The moving member of a short vertical slide carries a stylus at its foot. Count from a fixed datum on its centreline, u across and v up, with the slide at zero; it travels from −11 to +4 mm. Behind it is a guide block 20 mm wide, with four M3 threads at u = ±7.5, v = 2.5 and 18.5. A toothed rack, also behind, has M3 threads at (8, 45.5) and (8, 55.5) and needs a little play for setting. The stylus mount, 22 mm across, sits on the front at (0, −19) with M3 screws 7.5 mm above and below. A round steel pin, 7 mm thick, which turns but does not travel, passes through at (0, 69), and the part must stop against it at both ends of travel. A stall puts 41 N on the stylus, 88.5 mm in front. Twenty a year, indoors.

The part joins four things in one plane, so it is a laser-cut strip of 6061-T6, 3 mm thick, 22 mm wide and 119 mm long. Threads and the holes near the edges are made in a jig.

The slot for the pin is also the end stop. It is 22 mm long, which is the 15 mm travel plus the 7 mm pin, and is centred at v = 72.5 so that the ends meet the pin at −11 and +4 mm. It is 8 mm wide, so the pin doesn't rub on the sides.

The stall bends the strip with 41 N × 88.5 mm = 3.6 N·m. At the guide block's two lower screws, 15.2 mm of width is left, and the stress is about 160 MPa, under 60 % of yield.

The rack's holes are 3.4 mm, which gives play to set the mesh. They leave only 1.3 mm to the edge, so their screws need a pad under the heads. The foot ends at v = −30, level with the lower edge of the stylus mount.

The part in build123d (millimetres):

```python
"""Z strip."""

from build123d import *

CLEAR = {2: 2.4, 3: 3.4, 4: 4.5, 5: 5.5}
MOTOR_W = 42.3
PLATE_T, PLATE_R = 3, 3
Y_MOTOR_RISE = 25.5
MOTOR_GAP = 1.2
Z_MOTOR_RISE = Y_MOTOR_RISE + MOTOR_W + MOTOR_GAP
Z_RANGE = (-11, 4)
BLOCK_HOLES = (15, 16)
BLOCK_RISE = 10.5
STRIP_W, STRIP_TOP, STRIP_BOTTOM, STRIP_SLOT = 22, 89, -30, 8
PIN_D = 7
PAD_PITCH = 10
PAD_AT = (8, 50.5)
PAD_HOLES = [(PAD_AT[0], PAD_AT[1] + s * PAD_PITCH / 2) for s in (1, -1)]
ROD_RISE = -19
FLANGE_HOLES = 15


def span(x0, x1, y0, y1):
    return [(x0, y0), (x1, y0), (x1, y1), (x0, y1)]


def grid(across, along, x=0, y=0):
    return [(x + i * across / 2, y + j * along / 2) for j in (1, -1) for i in (-1, 1)]


def make_plate(outline, holes, slots=(), corner=PLATE_R):
    """holes: (diameter, places); slots: (width, travel, centre), upright."""
    with BuildPart() as part:
        with BuildSketch() as sketch:
            Polygon(*outline, align=None)
            fillet(sketch.vertices(), corner)
            for diameter, places in holes:
                with Locations(*places):
                    Circle(diameter / 2, mode=Mode.SUBTRACT)
            for width, travel, centre in slots:
                with Locations(centre):
                    SlotCenterToCenter(travel, width, rotation=90, mode=Mode.SUBTRACT)
        extrude(amount=PLATE_T)
    return part.part


BLOCK_SCREWS = grid(*BLOCK_HOLES, 0, BLOCK_RISE)
FLANGE_SCREWS = [(0, ROD_RISE + s * FLANGE_HOLES / 2) for s in (1, -1)]

low, high = Z_RANGE
slot = (STRIP_SLOT, high - low + PIN_D - STRIP_SLOT, (0, Z_MOTOR_RISE - (low + high) / 2))  # its ends meet the pin

result = make_plate(span(-STRIP_W / 2, STRIP_W / 2, STRIP_BOTTOM, STRIP_TOP), [(CLEAR[3], BLOCK_SCREWS + PAD_HOLES), (3, FLANGE_SCREWS)], [slot])
```
